In a robot's elbow a small motor drives the roll axis through a toothed belt. We need the piece that holds the motor and lets a technician set the belt's tension.

Datum: motor axis, with z = 0 at the motor's front face and the belt running along x. Sizes in mm.

- Motor: body Ø37, pilot Ø20 standing 2 proud, four M3 threads on Ø28 at 45° to x.
- Two cast posts, Ø14, with M4 threads at y = ±26. Their faces are at z = 3, and they are screwed from the motor's side.
- The pulley, Ø31 at its flange, starts at z = 6.
- The motor must shift at least 1 either way along x.
- The motor gives 0.47 N m peak.
- Closed, dry housing; 400 a year.

The space between motor face and posts is 3 mm, so a flat 3 mm plate fills it exactly. DC01 sheet, laser-cut and zinc-plated, is cheap and stiff enough: at the pulley's 14 mm radius, 0.47 N m is only about 34 N of driving pull.

A Ø40 disc carries the motor, and two 15 wide ears reach the posts. Each ear has a slot along the belt, 4.5 wide with 2.5 between its end centres. This gives 1.25 of travel either way. The ears stand across the belt, so the two screws clamp evenly on both sides of its pull.

The motor's screws lie under the pulley flange with only 3 mm of room. A normal M3 cap head is 3 high and would touch, so the four holes are countersunk. The middle hole is 20.2 and centres the motor on its pilot.

The model, in build123d:

```python
"""J4 motor plate."""

import math
from dataclasses import dataclass
from build123d import *

CLEARANCE = {2.5: 2.9, 3: 3.4, 4: 4.5, 5: 5.5, 6: 6.6, 8: 9, 10: 11}
COUNTERBORE = {2.5: 5, 3: 6.2, 4: 8, 5: 10}
SMALL_CAN_D = 37
SMALL_PCD = 28
SMALL_PILOT = 20
PLATE_T, PLATE_EARS = 3, 26


def polar(r, angle):
    return r * math.cos(math.radians(angle)), r * math.sin(math.radians(angle))


def level(z, out=1):
    """The plane at height z, looking up or down."""
    return Plane((0, 0, z), (1, 0, 0), (0, 0, out))


def spots(plane, points):
    return [plane.location * Pos(*point) for point in points]


def ring(plane, pcd, count, start=0):
    return spots(plane, [polar(pcd / 2, start + 360 * k / count) for k in range(count)])


def chamfered(profile):
    """The corners of a profile; a third number chamfers its corner."""
    points = []
    for before, here, after in zip([profile[-1], *profile], profile, [*profile[1:], profile[0]]):
        if len(here) == 2:
            points.append(here)
            continue
        for other in (before, after):
            share = here[2] / math.dist(here[:2], other[:2])
            points.append((here[0] + share * (other[0] - here[0]), here[1] + share * (other[1] - here[1])))
    return points


def half_section(profile):
    """A turned piece's section from its (radius, z) corners."""
    return Face(Wire.make_polygon([(r, 0, z) for r, z in chamfered(profile)]))


@dataclass
class Holes:
    """Like holes; each place lies at a mouth with its z out of the metal."""
    places: list
    d: float
    depth: float
    thread: float = 0  # the size of the tap
    thread_depth: float = 0
    seat_d: float = 0  # counterbore
    seat: float = 0
    countersunk: bool = False
    reamed: bool = False
    through: bool = True

    def heads(self, frame=Location()):
        return [frame * place * Pos(0, 0, -self.seat) for place in self.places]


def clear(places, m, depth, seat=0, countersunk=False):
    return Holes(places, CLEARANCE[m], depth, seat_d=2.24 * m if countersunk else COUNTERBORE.get(m, 0) * bool(seat),
                 seat=seat, countersunk=countersunk)


def drill(*sets):
    for holes in sets:
        steps = [(holes.seat_d, holes.seat)] * bool(holes.seat) + [(holes.thread, holes.thread_depth)] * bool(holes.thread)
        steps += [(holes.d, holes.depth)] * (holes.depth > holes.thread_depth)
        section, top = [(0, 0)], 0
        for d, depth in steps:
            section, top = section + [(d / 2, -top), (d / 2, -depth)], depth
        if holes.countersunk:
            section[1:2] = [(holes.seat_d / 2, 0), (holes.d / 2, (holes.d - holes.seat_d) / 2)]
        with Locations(*holes.places):
            add(Solid.revolve(half_section([*section, (0, -top)]), 360, Axis.Z), mode=Mode.SUBTRACT)


PLATE_HOLES = [clear(ring(level(PLATE_T), SMALL_PCD, 4, 45), 3, PLATE_T, countersunk=True), Holes([Pos(0, 0, PLATE_T)], SMALL_PILOT + 0.2, PLATE_T)]
ears = 90

with BuildPart() as plate:
    with BuildSketch():
        Circle(SMALL_CAN_D / 2 + 1.5)
        SlotCenterToCenter(2 * PLATE_EARS, 15, rotation=ears)
        with PolarLocations(PLATE_EARS, 2, ears, rotate=False):
            SlotCenterToCenter(2.5, CLEARANCE[4], mode=Mode.SUBTRACT)
    extrude(amount=PLATE_T)
    drill(*PLATE_HOLES)

result = plate.part
```
